Under each meter in an outdoor cabinet, a breaker's moulded base, the neutral bar and an earth lug share one earthed seat, 60 mm in front of the cabinet's back. Places are from the bay's centre line and the middle of four 5 mm pegs on the back, at x = ±87, y = ±88 mm: the base covers 104 x 96 mm about y = 34 and is held by 4.8 mm tapping screws at x = 0, y = 16 and 42; the bar, 30 mm wide, crosses at y = -52 with an M6 bonding screw at x = -45; the lug, 22 mm high, has its M6 screw at x = -35, y = -78.3. Only the front can be reached once the cabinet is welded, the welded cabinet is then powder coated with the seat in it, the breaker's live screws end 74.5 mm out and need 9.5 mm of air to earthed metal, and 10,000 seats are made a year.

Three pieces want the same level, and two of them the same earth, so one deck carries them all. It is a hat of 1.5 mm galvanised steel, cut in a die, as 10,000 a year allows, and folded on the brake.

The deck is 192 mm long. That covers the breaker base, whose upper edge is at y = 82, and the earth lug, whose lower edge is at y = -89. The live screws above it end 14.5 mm from the steel.

An M6 thread of 1 mm pitch would get only one and a half turns in this sheet, too few for a bond that must stay tight. Two 8.7 mm holes therefore take clinch nuts, pressed in from behind before the bridge goes into the cabinet. Powder coat would insulate the bar and the lug from the deck, and creep under their screws. Before coating, both nuts must be plugged and the deck taped from y = -36 to its lower edge, so that bar and lug sit on bare zinc. The breaker base is only located and held, so its screws tap straight into 3.8 mm holes.

Legs at x = ±75 stand outside the base. The feet turn outward for welding from the front, with 5.4 mm holes for the pegs.

CAD program (OpenSCAD, mm):

```openscad
// Breaker bridge.

$fn = 96;

SHEET = 1.5;
BEND = 2;
PLAY = 0.3;
HALF = SHEET / 2;
CLINCH_HOLE = 8.7;
PILOT = 3.8;
PEG_HOLE = 5.4;
PEG_X = 87;
BREAKER_BRIDGE_H = 60;
BREAKER_BRIDGE_L = 192;
BREAKER_BRIDGE_Y = 224;
BREAKER_PEGS = [for (x = [-PEG_X, PEG_X], y = [-88, 88]) [x, y]];
BAR_W = 30;
NEUTRAL_Y = 172;
BOND_X = -45;
EARTH_X = -35;
SMALL_LUG_LENGTH = 22;  // 14 to 2/0 AWG
EARTH_Y = NEUTRAL_Y - (BAR_W + SMALL_LUG_LENGTH) / 2 - PLAY;  // the bar's edge keeps the earth lugs from turning
STAB_Y = 290;
BASE_SCREWS = [[0, -24], [0, -50]];
EPS = 1;

function unit(v) = v / norm(v);
function left(v) = [-v.y, v.x];
function reversed(points) = [for (i = [len(points) - 1 : -1 : 0]) points[i]];

// A polyline with square corners rounded to radius r, shifted to its left by d.
function rounded(points, r, d) =
    let (last = len(points) - 1, steps = $fn / 4)
    concat(
        [points[0] + d * left(unit(points[1] - points[0]))],
        [for (i = [1 : last - 1])
            let (
                a = unit(points[i] - points[i - 1]),
                b = unit(points[i + 1] - points[i]),
                centre = points[i] + r * (b - a),
                radius = r - sign(cross(a, b)) * d
            )
            for (k = [0 : steps])
                let (angle = 90 * k / steps)
                centre + radius * (a * sin(angle) - b * cos(angle))],
        [points[last] + d * left(unit(points[last] - points[last - 1]))]
    );

// Bent sheet through the corners of its centre line, extruded along y.
module fold(points, length, t = SHEET, r = BEND) {
    rotate([90, 0, 0])
        linear_extrude(height = length, center = true)
            polygon(concat(
                rounded(points, r + t / 2, t / 2),
                reversed(rounded(points, r + t / 2, -t / 2))
            ));
}

// The right half of a symmetric line, from the middle outward, with its left half before it.
function both(points) = concat([for (p = reversed(points)) [-p.x, p.y]], points);

module holes(d, places) {
    for (p = places)
        translate([p.x, p.y, -EPS])
            cylinder(d = d, h = BREAKER_BRIDGE_H + 2 * EPS);
}

// A bridge on two feet, located by pegs of the back.
module hat(rise, length, pegs) {
    leg = pegs[len(pegs) - 1].x - 12;
    toe = pegs[len(pegs) - 1].x + 8;
    difference() {
        fold(both([[leg, rise - HALF], [leg, HALF], [toe, HALF]]), length);
        holes(PEG_HOLE, pegs);
    }
}

difference() {
    hat(BREAKER_BRIDGE_H, BREAKER_BRIDGE_L, BREAKER_PEGS);
    holes(PILOT, [for (p = BASE_SCREWS) [p.x, STAB_Y + p.y - BREAKER_BRIDGE_Y]]);
    holes(CLINCH_HOLE, [[BOND_X, NEUTRAL_Y - BREAKER_BRIDGE_Y], [EARTH_X, EARTH_Y - BREAKER_BRIDGE_Y]]);
}
```
